If a robot's lower arm overruns its range, this part on the turret stops it. Angles count from the middle of the stop's sector, about the shoulder axis. Two 40 mm steel posts stand 15.5 mm out of the turret's flat face at 222 mm radius and ±22°, each with room for an M16 screw down its middle. A reducer flange fills the face out to 185 mm. At the ends of the range the arm's two cast lugs, which cover 192 to 259 mm radius from 5 mm above the face, have their flanks at ±43.5°. About 2° further on the stop should meet them softly, for run-ins at jog speed; by 5° it must be solid and take 50 kN. 120 are wanted yearly, for oily surroundings.

Soft first and solid after means a rubber buffer beside a steel face. The block is part of a ring, 190 to 259 mm in radius and 78° long, so each end lies 4.5° past the range. A notch in each end holds a 40 mm polyurethane buffer that stands 10 mm proud and touches about 2° past the range. Squeezed by a quarter, it leaves the rest to the steel horn outside it.

That horn is 19 mm wide at its root and 45 mm thick: 50,000 / (19 x 45) = 58 MPa. S235 is enough, flame-cut from plate.

The blow comes in at one end, so the nearer post takes about 47 kN and the other 22. The posts enter 16 mm deep seats, bored in one set-up, with some 14 mm of real contact: 47,000 / (40 x 14) = 84 MPa. The M16 screws pass through and clamp the block against tipping. The program draws the cut edges sharp; they are chamfered after cutting, and the block is blackened.

The part in CadQuery (millimetres):

```python
"""Shoulder block. J2 is the shoulder: its axis is z, and z = 0 lies on the turret's face.

The middle of the sector, the brief's zero, lies at 112.5 degrees from x; J2_STOP counts its angles clockwise from x, so there it is -112.5.
"""

import math
import cadquery as cq

DRILL_POINT = 140


def polar(radius, angle):
    return radius * math.cos(math.radians(angle)), radius * math.sin(math.radians(angle))


LEAD_IN = 0.8
PITCH = {8: 1.25}
TAP_DRILL = {8: 6.8}
CLEAR = {16: 17.5}
POST = 40
J2_STOP_RING, J2_STOP_SPAN, J2_STOP_THICKNESS = (190, 259), (-151.5, -73.5), 45
J2_STOP_RADIUS, J2_STOP_HEIGHT = 214, 25
PAD_D, PAD_LENGTH, PAD_PROUD, PAD_THREAD, PAD_STUD = 40, 40, 10, 8, 16
J2_POSTS, POST_IN_BLOCK = [polar(222, -sum(J2_STOP_SPAN) / 2 - side * 22) for side in (-1, 1)], 16


def arc_sector(radii, span, thickness):
    """Part of a ring round the shoulder axis, between two angles that count clockwise from x."""
    inner, outer = radii
    start, end = span
    middle = (start + end) / 2
    return (
        cq.Workplane("XY")
        .moveTo(*polar(inner, -end))
        .lineTo(*polar(outer, -end))
        .threePointArc(polar(outer, -middle), polar(outer, -start))
        .lineTo(*polar(inner, -start))
        .threePointArc(polar(inner, -middle), polar(inner, -end))
        .close()
        .extrude(thickness)
    )


def pad_tap(side):
    """The tapped hole in the floor of a notch; it ends in its drill's point."""
    r, drill_r = PAD_THREAD / 2, TAP_DRILL[PAD_THREAD] / 2
    depth = PAD_STUD + 2
    drilled = depth + 2 * PITCH[PAD_THREAD]
    tip = drilled + drill_r / math.tan(math.radians(DRILL_POINT / 2))
    profile = [(0, 0), (r, 0), (r, -depth), (drill_r, -depth), (drill_r, -drilled), (0, -tip)]
    return (
        cq.Workplane("XY", origin=(J2_STOP_RADIUS, side * (PAD_PROUD - PAD_LENGTH), J2_STOP_HEIGHT))
        .polyline([(x, side * y) for x, y in profile])
        .close()
        .revolve(360, (0, 0, 0), (0, 1, 0))
    )


# Each notch leaves its pad room to bulge, and a horn of steel outside it.
depth, room = PAD_LENGTH - PAD_PROUD, 0.6 * PAD_D
notch = (
    cq.Workplane("XY", origin=(J2_STOP_RADIUS - room / 2, 0, 0))
    .box(3 * room, 2 * depth, J2_STOP_THICKNESS, centered=(True, True, False))
    .edges("|Z")
    .fillet(2)
)

block = arc_sector(J2_STOP_RING, J2_STOP_SPAN, J2_STOP_THICKNESS)
for angle, side in zip(J2_STOP_SPAN, (1, -1)):
    block = block.cut(notch.rotate((0, 0, 0), (0, 0, 1), -angle))
    block = block.cut(pad_tap(side).rotate((0, 0, 0), (0, 0, 1), -angle))

seats = cq.Workplane("XY").pushPoints(J2_POSTS).circle(POST / 2).extrude(POST_IN_BLOCK)
bolts = cq.Workplane("XY").pushPoints(J2_POSTS).circle(CLEAR[16] / 2).extrude(J2_STOP_THICKNESS)

result = (
    block.cut(seats)
    .cut(bolts)
    .faces("<Z")
    .edges("%CIRCLE")
    .filter(lambda e: abs(e.radius() - POST / 2) < 0.001)
    .chamfer(LEAD_IN)
)
```
